This is the fixed, vertical member at the left of a drafting table stand; a sliding upright is clamped to it. Heights are from the floor.

- Outer face, below: an 18 mm thick foot, 130 mm high. Two 8 mm dowels stand 12.5 mm out of it on the centre line at 50.5 and 114.5 mm. It has pilots for 4 x 32 mm countersunk screws on the centre line at 82.5 mm, and 21 mm to each side at 52.5 and 112.5 mm.
- Outer face, above: the upright, 70 mm wide, held by M8 studs at 413 and 513 mm. Their tee nuts have 9.8 mm barrels and pull from the inner face.
- Front edge: a rail centred at 531 mm; 4.5 x 40 mm screw through 10 mm of rail.
- Rear edge: braces at 243 and 527 mm, whose ends run on behind the upright without touching it; 3.5 x 32 mm screws through 10 mm of brace.
- A wing nut sweeps down to 568 mm above the post.
- Load: 175 N down, and 46 N m fore and aft at the foot.
- Yearly need: 3,000.

The braces decide the width. At 75 mm the post stands 2.5 mm beyond the upright at front and rear, so a brace screwed flat to its rear edge passes clear.

It is 18 mm beech, sawn from moulded strip with 2 mm eased edges and drilled in a jig. It runs from 35 to 550 mm above the floor. The top leaves 18 mm below the wing nut, room for a finger, and the bottom gives a 95 mm lap on the foot.

In that lap, two dowel sockets 13 mm deep take the moment: 46 N m over 64 mm is about 720 N on each dowel if the screws take nothing. The five screw holes are countersunk from the inner face.

The tee nut holes are 9.7 mm, a press fit on the barrels. The rail's pilot is 3.2 mm across and the braces' are 2.5 mm, all in the edges at mid-thickness. With the rail's pilot in front and the braces' behind, the piece can't be turned round to serve on the right.

CAD program (FreeCAD, mm):

```python
"""Left post."""

from math import radians, tan

import FreeCAD as App
import Part
from FreeCAD import Vector

BOARD = 18  # thickness of feet, posts and uprights
EASE = 2  # radius on the long edges of the wood
POST_X = 333  # from the middle of the stand to the post's inner face; sets the braces' rise
POST_MID_X = POST_X + BOARD / 2
FOOT_H = 130
POST_W, POST_BOTTOM, POST_TOP = 75, 35, 550  # wider than the upright, which slides clear of the braces' ends
LAP_Z, LAP_PITCH_Y, LAP_PITCH_Z = (POST_BOTTOM + FOOT_H) / 2, 42, 60
LAP_SCREWS = [(0, LAP_Z)] + [(i * LAP_PITCH_Y / 2, LAP_Z + k * LAP_PITCH_Z / 2) for i in (-1, 1) for k in (-1, 1)]
DOWEL_PITCH, DOWEL_DEPTH = 64, 13  # two dowels, glued in the foot and dry in the post, take the lap's shear and moment without play
LAP_DOWELS = [(0, LAP_Z + k * DOWEL_PITCH / 2) for k in (-1, 1)]
KNOBS_Z = (413, 513)  # the studs of two knobs in one slot guide the upright
RAIL_T, REBATE = 16, 6
TONGUE = RAIL_T - REBATE
TOP_RAIL_W = 38
TOP_RAIL_Z = POST_TOP - TOP_RAIL_W / 2
BRACE_T = 10
BRACE_ANGLE = 22.5
BRACE_Z = 385
BRACE_RISE = POST_MID_X * tan(radians(BRACE_ANGLE))
POST_SCREW, RAIL_SCREW = (4, 32), (4.5, 40)  # countersunk wood screws: diameter, length
BRACE_SCREW = (3.5, 32)
PILOT, CLEARANCE = {POST_SCREW: 2.8, RAIL_SCREW: 3.2, BRACE_SCREW: 2.5}, {POST_SCREW: 4.5, RAIL_SCREW: 5, BRACE_SCREW: 3.8}
PILOT_EXTRA = 1
DOWEL_D = 8
TEE_BARREL_D = 9.8
TEE_HOLE = TEE_BARREL_D - 0.1  # the tee nuts are pressed in at the factory


def pilot_depth(screw, through):
    return screw[1] - through + PILOT_EXTRA


inner = BOARD / 2
outer = -BOARD / 2
front = -POST_W / 2
back = POST_W / 2

post = Part.makeBox(BOARD, POST_W, POST_TOP - POST_BOTTOM, Vector(outer, front, POST_BOTTOM))
long_edges = [e for e in post.Edges if abs(e.tangentAt(e.FirstParameter).z) > 0.9]
post = post.makeFillet(EASE, long_edges)

holes = []
for y, z in LAP_SCREWS:
    start = Vector(inner, y, z)
    holes.append(Part.makeCylinder(CLEARANCE[POST_SCREW] / 2, BOARD, start, Vector(-1, 0, 0)))
    # 90 degree countersink, as deep as its radius
    holes.append(Part.makeCone(POST_SCREW[0], 0, POST_SCREW[0], start, Vector(-1, 0, 0)))
for y, z in LAP_DOWELS:
    holes.append(Part.makeCylinder(DOWEL_D / 2, DOWEL_DEPTH, Vector(outer, y, z), Vector(1, 0, 0)))
for z in KNOBS_Z:
    holes.append(Part.makeCylinder(TEE_HOLE / 2, BOARD, Vector(inner, 0, z), Vector(-1, 0, 0)))
holes.append(
    Part.makeCylinder(
        PILOT[RAIL_SCREW] / 2, pilot_depth(RAIL_SCREW, TONGUE), Vector(0, front, TOP_RAIL_Z), Vector(0, 1, 0)
    )
)
for k in (-1, 1):
    holes.append(
        Part.makeCylinder(
            PILOT[BRACE_SCREW] / 2,
            pilot_depth(BRACE_SCREW, BRACE_T),
            Vector(0, back, BRACE_Z + k * BRACE_RISE),
            Vector(0, -1, 0),
        )
    )

result = post.cut(holes).removeSplitter()
Part.show(result)
```
